Side wall of a robot's camera head, carrying one end of the tilt shaft. Datum: the tilt axis, on the wall's inner face; x to the rear, z up, y outwards.

- Shaft 20 mm; bearing 20 x 32 x 7, which must slide in, flush with the inner face; lip seal 20 x 28 x 4 outside it. The camera pod turns from y 14 onwards.
- The floor's top is at z -68, with M3 screws at x -45, 0, 45 and 3 mm dowels at x ±25, all at y 4.
- A worm drive on the inner face: M4 screws at (55.6, ±14) and 5 mm dowels at (54.6, ±21.5), each 5 mm deep. Thrust 160 N along z.
- A sheet cover wraps the edge: inner faces at x ±63 and z 53, corners of 13 mm radius, over foam tape 8 mm wide, squeezed to 1 mm. M3 screws at y 4: top x ±35, rear z -50 and 28, front z -50.

Shock on the bearing: 120 N. Outdoor use. Quantity 100.

The wall is 8 mm thick, as wide as the foam tape. That also leaves 2.5 mm beside each M3 thread in its edges. It is milled from aluminium 6061-T6, 124 mm wide and 120 high. The edge lies 1 mm inside the cover, and its upper corners have a 12 mm radius, so the tape is squeezed evenly round the bend.

Bearing and seal need 11 mm, plus a shoulder between them. A round boss of 46 mm therefore makes the wall 13 mm deep there, 1 mm short of the turning pod. The bearing's bore is 32.01 mm, so the ring slides in by hand and rests on a 2 mm shoulder. The seal is pressed in from outside.

The worm drive's holes are blind: threads 6.1 mm deep and dowel holes 6 mm, in 8 mm of metal, so nothing opens to the rain. The threads' core holes go 7.2 mm deep and leave 0.8 mm, less than the 1 mm point of a 3.3 mm drill, so their bottoms must be milled flat. The dowels carry the 160 N thrust. Two more dowel holes in the foot, 3.05 mm wide, place the wall on the floor before its three screws are tightened.

The part in build123d (millimetres):

```python
"""Left cheek. The origin is the head's middle, on the tilt axis: the wall's inner face lies at y = -60, and outwards is -y."""

from build123d import *

PITCH = {2: 0.4, 2.5: 0.45, 3: 0.5, 4: 0.7, 5: 0.8, 6: 1, 8: 1.25, 12: 1.75}


def grid(xs, ys):
    return [(x, y) for x in xs for y in ys]


def both(size, middle=0):
    return middle - size, middle + size


HEAD_X, HEAD_Y, HEAD_Z, HEAD_R, COVER_T = 65, 68, (-80, 55), 15, 2
DECKING = -68
CHEEK_T = 8
BOSS = (46, 73)
CHEEK_IN = HEAD_Y - CHEEK_T
CHEEK_MID = HEAD_Y - CHEEK_T / 2
CHEEK_SCREWS_X, CHEEK_DOWELS_X = (-45, 0, 45), both(25)
COVER_TOP_X, COVER_REAR_Z, COVER_FRONT_Z = both(35), (-50, 28), (-50,)
COVER_SEAL = (1.5, 1)  # foam tape: as sold, as squeezed
COVER_IN = COVER_T + COVER_SEAL[1]
TILT_BEARING, TILT_SEAL = (20, 32, 7), (20, 28, 4)  # 6804-2RS
TILT_SEAT, TILT_WASHER = TILT_BEARING[1] + 0.01, 0.7  # H7; room for a wave washer, which only the right cheek has
HEAD_BOARD_Z = -4
HEAD_BOARD_SCREWS = grid(both(45), both(45))
CENTRES = 32.1
WORM_H = 18.5
CRADLE_SCREWS, CRADLE_DOWELS, DOWEL_SUNK = grid(both(14), (-23.5,)), grid(both(21.5), (-22.5,)), 5
TILT_WHEEL_Y = WORM_H - CHEEK_IN
UP = (Align.CENTER, Align.CENTER, Align.MIN)
DOWN = (Align.CENTER, Align.CENTER, Align.MAX)
CUT = Mode.SUBTRACT


def frame(origin, z, x):
    return Location(Plane(origin, x_dir=x, z_dir=z))


def on_z(z, points, way=1):
    """Places at points (x, y) of a level face that looks up (1) or down (-1)."""
    return [frame((x, y, z), (0, 0, way), (1, 0, 0)) for x, y in points]


def on_y(y, points, way):
    """Places at points (x, z) of a face that looks along y."""
    return [frame((x, y, z), (0, way, 0), (1, 0, 0)) for x, z in points]


def on_x(x, points, way):
    """Places at points (y, z) of a face that looks along x."""
    return [frame((x, y, z), (way, 0, 0), (0, way, 0)) for y, z in points]


def each(frames, places):
    return [a * b for a in frames for b in places]


def shifted(points, by):
    return [(x + by[0], y + by[1]) for x, y in points]


def drill(places, d, depth):
    with Locations(*places):
        Cylinder(d / 2, depth, align=DOWN, mode=CUT)


def tap(places, m, depth, runout=None):
    """A blind thread, with its core hole two pitches deeper unless given."""
    drill(places, m, depth)
    drill(places, m - PITCH[m], depth + (runout or 2 * PITCH[m]))


def seat(places, d, depth, lead=0.5):
    """A bore with a lead-in chamfer."""
    drill(places, d, depth)
    with Locations(*places):
        Cone(d / 2, d / 2 + lead, lead, align=DOWN, mode=CUT)


def block(xs, ys, zs, mode=Mode.ADD):
    with Locations((min(xs), min(ys), min(zs))):
        Box(*(abs(b - a) for a, b in (xs, ys, zs)), align=Align.MIN, mode=mode)


def peg(places, d, height):
    with Locations(*places):
        Cylinder(d / 2, height, align=UP)


TILT_DRIVE = frame((CENTRES, TILT_WHEEL_Y, 0), (0, 1, 0), (0, 0, -1))
HEAD_BOARD_POINTS = shifted(HEAD_BOARD_SCREWS, (0, HEAD_BOARD_Z))
side = -1

x, top = HEAD_X - COVER_IN, HEAD_Z[1] - COVER_IN
inner, mid, boss = side * CHEEK_IN, side * CHEEK_MID, side * BOSS[1]
with BuildPart() as part:
    block(both(x), (inner, side * HEAD_Y), (DECKING, top))
    fillet(part.edges().filter_by(Axis.Y).group_by(Axis.Z)[-1], HEAD_R - COVER_IN)
    peg(on_y(inner, [(0, 0)], side), BOSS[0], BOSS[1] - CHEEK_IN)
    seat(on_y(inner, [(0, 0)], -side), TILT_SEAT, TILT_BEARING[2] + TILT_WASHER * (side > 0))
    seat(on_y(boss, [(0, 0)], side), *TILT_SEAL[1:])
    drill(on_y(boss, [(0, 0)], side), 26, BOSS[1] - CHEEK_IN)
    tap(on_z(DECKING, grid(CHEEK_SCREWS_X, (mid,)), -1), 3, 9)
    drill(on_z(DECKING, grid(CHEEK_DOWELS_X, (mid,)), -1), 3.05, 7)
    tap(on_z(top, grid(COVER_TOP_X, (mid,))), 3, 7)
    tap(on_x(x, grid((mid,), COVER_REAR_Z), 1) + on_x(-x, grid((mid,), COVER_FRONT_Z), -1), 3, 7)
    if side < 0:
        tap(each([TILT_DRIVE], on_z(-WORM_H, CRADLE_SCREWS)), 4, 6.1, 1.1)
        drill(each([TILT_DRIVE], on_z(-WORM_H, CRADLE_DOWELS)), 5, DOWEL_SUNK + 1)
    else:
        tap(on_y(inner, HEAD_BOARD_POINTS, -1), 3, 5)

result = part.part
```
